- Seals a terminal box to the flat top of a motor, and keeps the motor's cooling air out of the box.
- Datum: box centre; x along the shaft.
- Box base: 160 mm square. Raised stops at (±52, ±58), 12 mm across and 2 mm high, fix the gap.
- Both surfaces have an opening from x = 15 to 55 and y = -48 to 48.
- Leads rise through it: 6 mm at (34, -40) and (34, -14); 2.5 mm at (34, 12) and (34, 38); 1.5 mm at (46, -7) and (46, 7).
- An earth boss 16 mm across passes through at (-60, 25).
- Coolant splash outside, warm oily air below. Box to reach IP55.
- 1,000 a year.

The gap is fixed at 2 mm, so the seal should be soft and thicker than that. Closed-cell foam 3 mm thick is squeezed by a third, enough to follow a cast surface without bending the box floor. Die cutting makes the outline and all the holes in one stroke.

The sheet is 160 mm square, as large as the base. It runs straight across the 40 x 96 mm opening, with holes only for the leads. Nothing squeezes the foam over the opening, so a hole of its lead's own diameter would only touch the lead, and warm oily air could pass into the box. The 6 mm leads therefore have 5 mm holes, the 2.5 mm leads 2 mm holes, and each 1.5 mm lead a plain slit 2 mm long, which measures 4 mm round against the lead's 4.7 mm. So the foam is stretched round every lead, by 18 to 25%. The earth boss has a hole of its full 16 mm, for there the foam is squeezed between the two surfaces all round.

At the four stops the holes are 12.4 mm. Foam caught on top of a stop would hold the box up and spoil the squeeze.

The part in CadQuery (millimetres):

```python
"""Box gasket. It also seals the box from the cooling air, and grips each lead in a hole or slit smaller than the lead."""

import cadquery as cq


def four(x, y):
    return [(x, y), (-x, y), (-x, -y), (x, -y)]


FOAM = 3
STOP = 12
GASKET_PLAY = 0.2
BOX = (164, 164)
BOX_RADIUS = 7
BOX_FEET = four(52, 58)
EARTH_AT = (-60, 25)
EARTH_BOSS = (16, 11)
BOARD_AT = (-28, -1)
STUDS = {"B2": (-39, 8), "A1": (-13, 8), "F2": (13, 4), "F1": (39, 4)}  # y and thread
LEAD_HOLE = 5  # grips a lead of 6
THIN_HOLE = 2  # grips a lead of 2.5
SENSE_SLIT = (0.1, 2)  # grips a lead of 1.5; one straight cut of the die, drawn 0.1 wide
RISE, SENSE_PLACES = 34, [(46, -7), (46, 7)]  # where the leads come up through the box gasket
LEAD_HOLES = [((RISE, BOARD_AT[1] + y), LEAD_HOLE if thread == 8 else THIN_HOLE) for y, thread in STUDS.values()]

gasket = (
    cq.Workplane("XY")
    .rect(BOX[0] - 4, BOX[1] - 4)
    .extrude(FOAM)
    .edges("|Z")
    .fillet(BOX_RADIUS - 2)
    .faces(">Z")
    .workplane(origin=(0, 0, FOAM))
    .pushPoints(BOX_FEET)
    .hole(STOP + 2 * GASKET_PLAY)
)
for place, diameter in [*LEAD_HOLES, (EARTH_AT, EARTH_BOSS[0])]:
    gasket = gasket.pushPoints([place]).hole(diameter)

result = gasket.pushPoints(SENSE_PLACES).rect(*SENSE_SLIT).cutBlind(-FOAM)
```
